Between a stand's arm and its phone clamp sits a joint piece with two movements: it tilts on the arm, and the clamp rolls on it. Both stay put by friction.

Origin: tilt axis, x along it, z toward the clamp.
- Arm: an 8 mm barrel, 22.8 mm long, with two gaps 4 mm wide centred at x = ±3.55. An M2.5 screw runs through it and squeezes whatever fills the gaps with 120 N.
- Clamp: its flat back lies at z = 8.3, with a 6.4 mm hole through to z = 11. Behind that lie a wave washer 0.6 mm high when fitted (36 N) and a 1 mm washer that must not turn against this piece. The washer's hole is 6.3 mm with flats 4.3 mm apart.
- A 2.9 x 6.5 mm tapping screw holds the stack.
- Load: 3 N at z = 25, in any direction. Roll friction at least 0.05 N m.
- 100,000 a year.

Roll friction grows with radius, so the clamp rests on a disc 29.6 mm across. Its face is relieved by 0.2 mm inside 11 mm radius and only the rim rubs: 36 N × 0.2 × 13 mm = 94 N mm, above the 50 asked. The wide rim also steadies the clamp against the phone's 3 N.

Two lugs, 3.8 mm wide at the axis, fill the arm's gaps with 0.2 mm of play, so the screw's 120 N can close them onto the middle knuckle. They have the barrel's 4 mm radius and a 2.6 mm bore.

In front, a 6.2 mm spigot centres the clamp and ends at z = 11.6, which sets the wave washer's 0.6 mm. Flats above it key the plain washer, so the rolling clamp can't unscrew the screw. They stop 0.1 mm short of its face, so that the screw clamps the washer and not the plastic.

The piece is moulded in ABS, and a side pin cores both lugs. Fine chevron grooves mark the back.

The part in build123d (millimetres):

```python
"""Swivel disc."""

from math import radians, tan
from build123d import *

DRAFT = 1
RIB_DRAFT = 0.6
THICK_PILOT_D = 2.3
ARM_W = 22.8
BARREL_R = 4
LUG_X = 3.55
LUG_W = 4
LUG_PLAY = 0.2
HINGE_D = 2.5
DISC_BACK, DISC_FRONT, DISC_BACK_R, DISC_FRONT_R = 6, 8.3, 14, 14.8
CHEVRONS, CHEVRON_IN, CHEVRON_OUT, CHEVRON_SWEEP, CHEVRON_W, CHEVRON_DEEP = 60, 9.7, 13.5, 1.5, 0.4, 0.2
ROLL_D = 6.2
ROLL_AF = 4.2
ROLL_SEAT = 11
WAVE_GAP = 0.6
ROLL_WASHER_T = 1
UP = (Align.CENTER, Align.CENTER, Align.MIN)


def lean(height, draft=DRAFT):
    return height * tan(radians(draft))


def round_bar(d, z0, z1, mode=Mode.ADD):
    """A plain pin or hole along z."""
    with Locations((0, 0, min(z0, z1))):
        Cylinder(d / 2, abs(z1 - z0), align=UP, mode=mode)


def turned(points):
    """A half section (radius, height) to revolve about z."""
    with BuildSketch(Plane.XZ) as section:
        Polygon(*points, align=None)
    return section.sketch


def roll_key(play=0.0):
    with BuildSketch() as section:
        Circle((ROLL_D + play) / 2)
        Rectangle(ROLL_AF + play, 2 * ROLL_D, mode=Mode.INTERSECT)
    return section.sketch


middle, shoulder = (CHEVRON_IN + CHEVRON_OUT) / 2, ROLL_SEAT + WAVE_GAP
with BuildPart() as disc:
    # The face is relieved so that only its rim rubs on the clamp
    revolve(turned([(0, DISC_BACK), (DISC_BACK_R, DISC_BACK), (DISC_FRONT_R, DISC_FRONT - 0.4), (DISC_FRONT_R, DISC_FRONT), (11, DISC_FRONT),
                    (10.8, DISC_FRONT - 0.2), (ROLL_D / 2, DISC_FRONT - 0.2), (ROLL_D / 2 - 0.03, shoulder), (0, shoulder)]), Axis.Z)
    with BuildSketch(Plane.XY.offset(DISC_BACK)):
        with PolarLocations(0, CHEVRONS):
            Polygon((CHEVRON_IN, -CHEVRON_SWEEP), (middle, 0), (CHEVRON_OUT, -CHEVRON_SWEEP - 0.2), (CHEVRON_OUT, CHEVRON_W - CHEVRON_SWEEP - 0.2),
                    (middle, CHEVRON_W), (CHEVRON_IN, CHEVRON_W - CHEVRON_SWEEP), align=None)
        with BuildSketch():
            Circle(CHEVRON_OUT + CHEVRON_W / 2)
            Circle(CHEVRON_OUT - CHEVRON_W / 2, mode=Mode.SUBTRACT)
    extrude(amount=CHEVRON_DEEP, mode=Mode.SUBTRACT)
    with BuildPart() as lugs:
        with BuildSketch(Plane.YZ):
            Circle(BARREL_R)
            Polygon((-BARREL_R, 0), (BARREL_R, 0), (BARREL_R + 0.1, DISC_BACK + 0.5), (-BARREL_R - 0.1, DISC_BACK + 0.5), align=None)
            Circle(HINGE_D / 2 + 0.05, mode=Mode.SUBTRACT)
        extrude(amount=ARM_W / 2, both=True)
        # The lugs' sides are drafted. The walls of the arm's gaps, on which they rub, are square to the axis, so that the hinge holds alike at every angle
        with BuildSketch(Plane.XY.offset(DISC_FRONT)):
            with Locations((LUG_X, 0), (-LUG_X, 0)):
                Rectangle(LUG_W - LUG_PLAY + 2 * lean(DISC_FRONT, RIB_DRAFT), 3 * BARREL_R)
        extrude(amount=-DISC_FRONT - BARREL_R - 1, taper=RIB_DRAFT, mode=Mode.INTERSECT)
    # Flats for the roll washer and the hole for its screw
    extrude(Pos(0, 0, shoulder) * roll_key(-0.06), ROLL_WASHER_T - 0.1)
    round_bar(THICK_PILOT_D, DISC_BACK - 1, shoulder + ROLL_WASHER_T, Mode.SUBTRACT)

result = disc.part
```
